- Job: bottom of a wheeled kitchen cupboard. It carries goods and the track of two sliding doors, and closes the front below the doors.
- Datum: middle of its top face; x to the right, y to the rear, z up.
- Side walls: faces at x = ±554.
- Base frame: top at z = -57; its front tube covers y = -305 to -275.
- Three ribs on the frame support it at x = 0 and ±277.
- Front plane of the body: y = -317.
- Back panel: lies against y = 317, with nine 3.2 mm rivets at z = 10, x = -520 to 520, pitch 130.
- Door track: located by two 6 mm clinched pegs at (-535, -301.5) and (535, -278.5).
- Load: 800 N spread, plus two 5 kg doors.
- Wet cleaning with mild detergent; spills must not run out at the back.
- 400 a year.

The brief wants a load-bearing deck, a front closure and a spill edge. One sheet can give all three, with no seam under the door track. I use 1 mm 430 stainless, laser cut and folded.

The front edge turns down 57 mm to the frame and then 25 mm back, so the return lies on the front tube and can be welded there. The rear edge turns up 20 mm. It keeps spills in and takes the nine rivets at mid-height, in 3.3 mm holes. These are drilled through the back panel's holes at assembly, as folding would shift laser-cut ones by more than the rivets' 0.1 mm of play. The sides turn down 20 mm over a length of 560 mm, as flanges to spot weld to the walls. Reliefs of 1.5 mm at their ends keep the bends from tearing. The reliefs and the seams along the walls would let spills through, so a bead of food-grade silicone closes them at assembly.

Between supports the sheet spans 277 mm. Taken as a strip held at both edges, it sags about 1 mm at 44 MPa under the spread load. Two 6 mm holes take the pegs.

The model, in CadQuery:

```python
"""Floor. The front flange is the sill, whose return lies on the base. The rear one stands up and keeps spills in."""

import cadquery as cq

WIDTH = 1200
DEPTH = 650
T = 1
FLANGE = 20  # joining flanges
TUBE = 30
CASTOR_H = 128
MOUNT_H = 20
OVERHANG = 8
UPRIGHT = 38
REVEAL = 25
BODY_X, BODY_Y = WIDTH / 2 - OVERHANG, DEPTH / 2 - OVERHANG
WALL_X = BODY_X - UPRIGHT
BASE_Z = CASTOR_H + MOUNT_H
BODY_Z = BASE_Z + TUBE
SILL = 57
FLOOR_Z = BODY_Z + SILL
FLOOR_FLANGE_L = 560
FLOOR_FLANGE_Y = 25
RELIEF = 1.5
RIVET_HOLE = 3.3
CROSS_RIVETS = range(-520, 521, 130)
FLOOR_RIVET_Z = FLOOR_Z + FLANGE / 2
LANE = 23
LANES_Y = [-BODY_Y + 4 * T + LANE / 2 + i * LANE for i in (0, 1)]
PEG_X = 535
PEG_D = 6


def folded(plane, points, length, t=T):
    """Sheet folded at right angles: the points trace one face, and the metal lies to their left."""
    p = [cq.Vector(*point) for point in points]
    left = [cq.Vector(a.y - b.y, b.x - a.x).normalized() * t for a, b in zip(p, p[1:])]
    corners = [(q, q + m + n, m.cross(n).z > 0) for q, m, n in zip(p[1:], left, left[1:])]
    far = [p[0] + left[0]] + [corner[1] for corner in corners] + [p[-1] + left[-1]]
    profile = [(v.x, v.y) for v in p + far[::-1]]
    sheet = cq.Workplane(plane).workplane(offset=-length / 2).polyline(profile).close().extrude(length)
    for near, offset, turns_left in corners:
        outside, inside = (near, offset) if turns_left else (offset, near)
        for corner, radius in ((outside, 2 * t), (inside, t)):
            middle = plane.toWorldCoords((corner.x, corner.y)).toTuple()
            sheet = sheet.edges(cq.selectors.NearestToPointSelector(middle)).fillet(radius)
    return sheet


section = [(BODY_Y - T, FLANGE), (BODY_Y - T, 0), (-BODY_Y, 0), (-BODY_Y, -SILL), (REVEAL - BODY_Y, -SILL)]
side_flanges = [(WALL_X, -FLANGE), (WALL_X, 0), (-WALL_X, 0), (-WALL_X, -FLANGE)]

reliefs = (
    cq.Workplane("XY")
    .pushPoints([(-WALL_X, FLOOR_FLANGE_Y), (WALL_X, FLOOR_FLANGE_Y)])
    .box(6 * T, FLOOR_FLANGE_L + 2 * RELIEF, 4 * T)
)
rivet_holes = (
    cq.Workplane("XZ", origin=(0, BODY_Y + T, 0))
    .pushPoints([(x, FLOOR_RIVET_Z - FLOOR_Z) for x in CROSS_RIVETS])
    .circle(RIVET_HOLE / 2)
    .extrude(3 * T)
)

floor = (
    folded(cq.Plane.named("YZ"), section, 2 * WALL_X)
    .cut(reliefs)
    .union(folded(cq.Plane.named("XZ", (0, FLOOR_FLANGE_Y, 0)), side_flanges, FLOOR_FLANGE_L))
    .cut(rivet_holes)
    .copyWorkplane(cq.Workplane("XY"))
    .pushPoints(list(zip((-PEG_X, PEG_X), LANES_Y)))
    .hole(PEG_D, T)
)

result = floor
```
